The fabric wrap of a hand-training glove is 95 mm long and opens along the little finger's side; this piece closes it over the palm. The wrap's lower corner is rounded to 20 mm. Take as datum the front end of a line on the palm, 1 mm inside that rounding, with lengths measured along the line. The opening lies about 3.5 mm past the end of that rounding, on the hand's side. On the palm the piece carries a 31 x 19 mm hook patch underneath, 28 mm behind the datum and 26 mm in from the line. A strap's patch of the same size must grip its outer face 37 mm behind the datum and 24 mm in. It may run 25 mm ahead of the wrap. A helper opens and shuts it daily against the skin's warmth and sweat; 20,000 a year.

The piece has to turn a corner, cover a slit and offer hook tape a grip on its outside. I cut it from 3 mm loop-faced neoprene foam: it rolls round the corner without a seam, and the strap's hooks hold anywhere on it. A steel-rule die gives the outline in one stroke.

The root follows the 20 mm corner through 92° and runs on for 11 mm. With the slit about 3.5 mm past the rounding, that leaves about 7 mm of cloth beyond it to sew to the wrap. The other way it reaches 62 mm over the palm, so both patches lie well inside the edge. The outline narrows from about 104 mm at the root toward the tip. Its rear edge lies 90 mm behind the datum, because the slit runs on to the cuff, at about 90 mm; an edge at 78 mm would leave the last 12 mm uncovered. Near the cuff the root laps the wrap's binding tape, which is only 0.8 mm thick, and the foam gives way to it. The tip's corners have a radius of 22 mm, so there is no sharp corner to curl up or catch.

The part in FreeCAD (millimetres):

```python
"""Wrist flap. Sewn to the wrap on the little finger's side, where the wrap opens, and hooked over the palm."""

import FreeCAD as App
import Part
from FreeCAD import Vector
from math import atan2, cos, degrees, asin, radians, sin, sqrt, tan

WRAP_CLOTH = 3
PALM_R = 20

FLAP_RUN, FLAP_TURN, FLAP_R, FLAP_ROOT = 1.3, 92, 22, 11  # its root laps the wrap beyond the opening
FLAP_PLAN = ((18, 40), (-6, -62), (-50, -62), (-90, 0), (-90, 40))  # the rear edge reaches the cuff, where the slit ends
REAR = FLAP_PLAN[3][0]

# The rear corner's rounding runs past the flat cloth and into the roll
corner_turn = atan2(FLAP_PLAN[2][0] - REAR, FLAP_PLAN[3][1] - FLAP_PLAN[2][1])
CORNER_Y = FLAP_PLAN[3][1] + FLAP_R * tan(corner_turn / 2)
CORNER_TURN = degrees(asin((CORNER_Y - FLAP_RUN) / PALM_R))


def front_x(y):
    """The plan's front edge."""
    (x0, y0), (x1, y1) = FLAP_PLAN[:2]
    return x1 + (y - y1) * (x0 - x1) / (y0 - y1)


def corner_x(y):
    """The plan's rounded rear corner."""
    return REAR + FLAP_R - sqrt(FLAP_R ** 2 - (y - CORNER_Y) ** 2)


def roll_point(x, radius, angle):
    """A point of the roll, by its angle from the top."""
    a = radians(angle)
    return Vector(x, FLAP_RUN + radius * sin(a), -PALM_R + radius * cos(a))


def roll_sector(start, end, x):
    """Rolled cloth between two angles, from x to beyond the front edge."""
    outer_r = PALM_R + WRAP_CLOTH
    middle = (start + end) / 2
    arcs = [
        Part.Arc(*[roll_point(x, r, a) for a in (start, middle, end)]).toShape()
        for r in (PALM_R, outer_r)
    ]
    ends = [
        Part.LineSegment(roll_point(x, PALM_R, a), roll_point(x, outer_r, a)).toShape()
        for a in (start, end)
    ]
    wire = Part.Wire([arcs[0], ends[1], arcs[1], ends[0]])
    return Part.Face(wire).extrude(Vector(30 - x, 0, 0))


def roll_edge(edge_x, angles):
    """A cut edge of the roll, square to the cloth and laid out on its underside."""
    curves = []
    for radius in (PALM_R - 1, PALM_R + WRAP_CLOTH + 1):
        points = [
            roll_point(edge_x(FLAP_RUN + PALM_R * sin(radians(a))), radius, a)
            for a in angles
        ]
        curve = Part.BSplineCurve()
        curve.interpolate(Points=points, Parameters=[float(a) for a in angles])
        curves.append(curve.toShape())
    return Part.makeRuledSurface(curves[0], curves[1])


# Flat cloth over the palm
outline = [Vector(x, y, 0) for x, y in FLAP_PLAN]
flat = Part.Face(Part.makePolygon(outline + outline[:1])).extrude(Vector(0, 0, WRAP_CLOTH))
corners = [
    e for e in flat.Edges
    if abs(e.CenterOfMass.z - WRAP_CLOTH / 2) < 0.01
    and any(abs(e.CenterOfMass.x - x) < 0.01 and abs(e.CenterOfMass.y - y) < 0.01 for x, y in FLAP_PLAN[1:4])
]
flat = flat.makeFillet(FLAP_R, corners)
flat = flat.common(Part.makeBox(200, 100, 20, Vector(-150, FLAP_RUN - 100, -10)))

# Roll around the edge of the palm
corner_angles = [CORNER_TURN * i / 10 for i in range(-2, 13)]
corner_cut = roll_edge(corner_x, corner_angles).extrude(Vector(-40, 0, 0))
roll = roll_sector(0, CORNER_TURN, REAR - 10).cut(corner_cut)
roll = roll.fuse(roll_sector(CORNER_TURN, FLAP_TURN, REAR)).removeSplitter()
front_angles = [FLAP_TURN * i / 24 for i in range(-1, 26)]
roll = roll.cut(roll_edge(front_x, front_angles).extrude(Vector(60, 0, 0)))

# Root, sewn to the wrap
turn = radians(FLAP_TURN)
top = roll_point(REAR, PALM_R, FLAP_TURN)
bottom = top + Vector(0, cos(turn), -sin(turn)) * FLAP_ROOT
root_outline = [
    top,
    Vector(front_x(top.y), top.y, top.z),
    Vector(front_x(bottom.y), bottom.y, bottom.z),
    bottom,
    top,
]
root = Part.Face(Part.makePolygon(root_outline)).extrude(Vector(0, sin(turn), cos(turn)) * WRAP_CLOTH)

flap = flat.multiFuse([roll, root]).removeSplitter()

result = flap
Part.show(result)
```
